The hub carries a magnetic wheel on its axle and passes up to 40 N m to the rims. Counted from the wheel's middle plane, an axially magnetised ring with a 39.4 mm bore fills 6 mm each way, and steel pole discs follow from 6 to 14 mm, with 24-tooth, module 1.5 splined bores from 6 to 10 mm. Outside those lie retaining discs with 31.2 mm bores. The axle is 20 mm with a 6 mm key, 28 mm long and central, standing 2.5 mm proud; its shoulder and a bearing's inner ring clamp the hub at 21 mm on either side. The wheel works wet, and 160 hubs are needed a year.

A steel hub would join the two poles inside the magnet and steal flux from the tread. Aluminium doesn't, and 6061-T6 is strong enough: 40 N m at the 10 mm shaft radius is 4,000 N, which over 22 mm of straight key and 2.5 mm of height presses with 73 MPa.

The spline is 28 mm long, so it spans both poles and the magnet. Its tips stand at 39 mm and slip through the magnet's bore. Chamfers of 3 mm lead the poles on, and what is left of the end faces stops the retaining discs, so the wheel can't creep along the hub.

Beyond the spline the hub is a plain 30 mm sleeve, 42 mm long overall, that passes through the discs. Only 2.2 mm of wall remains over the keyway there, and 1.85 mm at the keyway's corners, but the key ends where the spline does.

The hub is turned, hobbed along its open spline and broached for the key. Then it is black anodised, as bare aluminium would corrode in the wet against the steel poles and axle.

The model, in CadQuery:

```python
"""Wheel hub."""

from math import acos, cos, degrees, pi, radians, sin, tan
import cadquery as cq

MAGNET_W = 12
POLE_WEB = 8
SPLINE_TEETH, HUB_D, HUB_L = 24, 30, 42
MODULE = 1.5
BACKLASH = 0.12
AXLE_D = 20
HUB_BORE = AXLE_D + 0.03


def swung(x, y, angle):
    a = radians(angle)
    return x * cos(a) - y * sin(a), x * sin(a) + y * cos(a)


def tooth_flanks(teeth, backlash, radii, module=MODULE, angle=20):
    """For each tooth of an involute wheel, its two flanks as points at the radii."""
    base = module * teeth / 2 * cos(radians(angle))
    involute = lambda r: tan(acos(min(base / r, 1))) - acos(min(base / r, 1))
    half = lambda r: degrees((pi * module / 2 - backlash) / (module * teeth) + involute(module * teeth / 2) - involute(r))
    return [[swung(r, 0, 360 * k / teeth + s * half(r)) for r in radii[::-s]] for k in range(teeth) for s in (-1, 1)]


def toothed(teeth, width):
    r = MODULE * teeth / 2
    flanks = tooth_flanks(teeth, BACKLASH, (r - 1.25 * MODULE, r, r + MODULE))
    profile = cq.Workplane("XY", origin=(0, 0, -width / 2)).moveTo(*flanks[-1][-1])
    for start, middle, end in flanks:
        profile = profile.lineTo(*start).threePointArc(middle, end)
    return profile.close().extrude(width)


SPLINE_R = MODULE * SPLINE_TEETH / 2
SPLINE_HALF = MAGNET_W / 2 + POLE_WEB
AXLE_KEYWAY = (6, 12.8)  # DIN 6885: width, and reach from the axis

width, reach = AXLE_KEYWAY
blank = cq.Workplane("XY").cylinder(2 * SPLINE_HALF, SPLINE_R + MODULE).edges("<Z or >Z").chamfer(3)
spline = toothed(SPLINE_TEETH, 2 * SPLINE_HALF).intersect(blank)

wheel = (
    cq.Workplane("XY")
    .cylinder(HUB_L, HUB_D / 2)
    .edges("<Z or >Z")
    .chamfer(1)
    .union(spline)
    .faces(">Z")
    .workplane(origin=(0, 0, 0))
    .hole(HUB_BORE)
    .faces("<Z or >Z")
    .edges(cq.selectors.RadiusNthSelector(0))
    .chamfer(0.8)
    .cut(cq.Workplane("XY").box(reach, width, 200, centered=(False, True, True)))
)

result = wheel
```
